In a sprung wheel fork, four rods slide up and down inside four tubes like this one. z = 0 is the top of the fork's crown, an 18 mm plate with a 25 mm hole for each tube.

- A fixed plate passes over the crown at z = 8 as the fork steers.
- A coil spring, 34 mm outside and 26.4 mm inside, surrounds the tube and pushes up towards the crown; its upper end is at z = −21.
- Rod: 14 mm, with a guide band of 17.96 mm on its head that travels between z = −58 and −7.
- At full droop a 17 mm sleeve round the rod lands at z = −90 and must be stopped there.
- A bush, 14 × 16 × 20 mm, and below it a wiper, 14 × 19 × 4 mm, guide and clean the rod.
- At full compression a rubber buffer meets the lower end at z = −133.
- Kerb blow: 625 N sideways at the axle, 203 to 248 mm below zero.
- A vented push-in plug, 3 mm long, closes the top of the bore between z = 3 and 6. The rod's head comes up to z = −5 when the buffer touches.
- Grit and water; 1,600 a year.

The tube is a cantilever below the crown, a bearing surface and an end stop in one. It is turned from 7075-T6 and hard anodised, so the guide band has a hard bore to run on at low weight.

A 34 mm flange lies under the crown and is also the spring's seat. The neck is 25.04 mm for a press fit. An M24 × 1 thread on top takes a ring nut that pulls the flange tight, and it ends at z = 6, under the fixed plate.

From z = −30 down the outside is 23.5 mm, which clears the spring by 1.4 mm. Bending is worst at the top of that length: at full droop 625 N × 218 mm = 136 N m on 832 mm³ makes 164 MPa, far below what 7075-T6 bears.

The bore is reamed to 18.03 mm, since anodising and the press both close it a little and the band must stay free. A 25 µm coat takes 0.025 mm and the press about 0.02 mm, which leaves the band 0.025 mm. The usual 50 µm would leave it nothing, so the drawing must ask for 25 µm, and give the neck's 25.04 mm as its size after anodising. It narrows to 15 mm at z = −90, and that floor catches the sleeve. Seats for bush and wiper are bored from the lower end.

CAD program (build123d, mm):

```python
"""Guide tube."""

from build123d import *

AXLE_Z = 150
DROOP = 8
BUMP = 37
CROWN_Z, CROWN_T = 390, 18
SLIDER_TOP = 62
TUBE_D, TUBE_THREAD, TUBE_PRESS, TUBE_FLANGE, TUBE_NUT = 25, 24, 0.04, (34, 3), (32, 6)
HEAD_L = 10
TUBE_BORE, TUBE_DRILL, BUFFER, PLUG_L = 18, 17.5, (24, 8), 3
TUBE_REAMED = TUBE_BORE + 0.03  # the hard anodising and the press into the crown close the bore again, and the guide band stays free in it
REBOUND = (13.7, 17, 30)  # a long sleeve, snug on the rod under its head: with no damper, it alone catches a wheel that drops off an edge
HEAD_ROOM = 8  # from rod to plug when the buffer touches: twice what the buffer gives
BUSH = (14, 16, 20)
WIPER = (14, 19, 4)
TUBE_L = CROWN_Z - AXLE_Z - SLIDER_TOP - BUFFER[1] - BUMP
HEAD_Z = CROWN_Z + TUBE_NUT[1] - PLUG_L - HEAD_ROOM - BUMP - HEAD_L - AXLE_Z
TUBE_ROOM = CROWN_Z - AXLE_Z - HEAD_Z + DROOP + REBOUND[2]


def chamfered(profile):
    """The corners of a turned profile (r, z, chamfer), with each chamfer as its two ends."""
    points = []
    for before, here, after in zip(profile[-1:] + profile, profile, profile[1:] + profile[:1]):
        p = Vector(here[:2])
        points += [p + (Vector(q[:2]) - p).normalized() * here[2] for q in (before, after)] if len(here) > 2 else [p]
    return [(p.X, p.Y) for p in points]


def half_section(profile):
    with BuildSketch(Plane.XZ) as section:
        Polygon(*chamfered(profile), align=None)
    return section.sketch


BUSH_Z, TUBE_SHOULDER, TUBE_TOP = WIPER[2] - TUBE_L, -3, TUBE_NUT[1]
GUIDE_TUBE = [
    (WIPER[1] / 2, -TUBE_L, 0.3), (BUFFER[0] / 2 - 0.25, -TUBE_L, 0.6), (BUFFER[0] / 2 - 0.25, -CROWN_T - 12), (TUBE_D / 2, -CROWN_T - 10),
    (TUBE_D / 2, -CROWN_T - TUBE_FLANGE[1]), (TUBE_FLANGE[0] / 2, -CROWN_T - TUBE_FLANGE[1], 0.3), (TUBE_FLANGE[0] / 2, -CROWN_T, 0.3),
    ((TUBE_D + TUBE_PRESS) / 2, -CROWN_T), ((TUBE_D + TUBE_PRESS) / 2, TUBE_SHOULDER - 1), (TUBE_THREAD / 2, TUBE_SHOULDER), (TUBE_THREAD / 2, TUBE_TOP, 0.7),
    (TUBE_REAMED / 2, TUBE_TOP, 0.8), (TUBE_REAMED / 2, 1 - TUBE_ROOM), (TUBE_DRILL / 2, 1 - TUBE_ROOM), (TUBE_DRILL / 2, -TUBE_ROOM),
    (7.5, -TUBE_ROOM), (7.5, BUSH_Z + BUSH[2]), (BUSH[1] / 2, BUSH_Z + BUSH[2]), (BUSH[1] / 2, BUSH_Z, 0.3), (WIPER[1] / 2, BUSH_Z)]

with BuildPart() as tube:
    revolve(half_section(GUIDE_TUBE))

result = tube.part
```
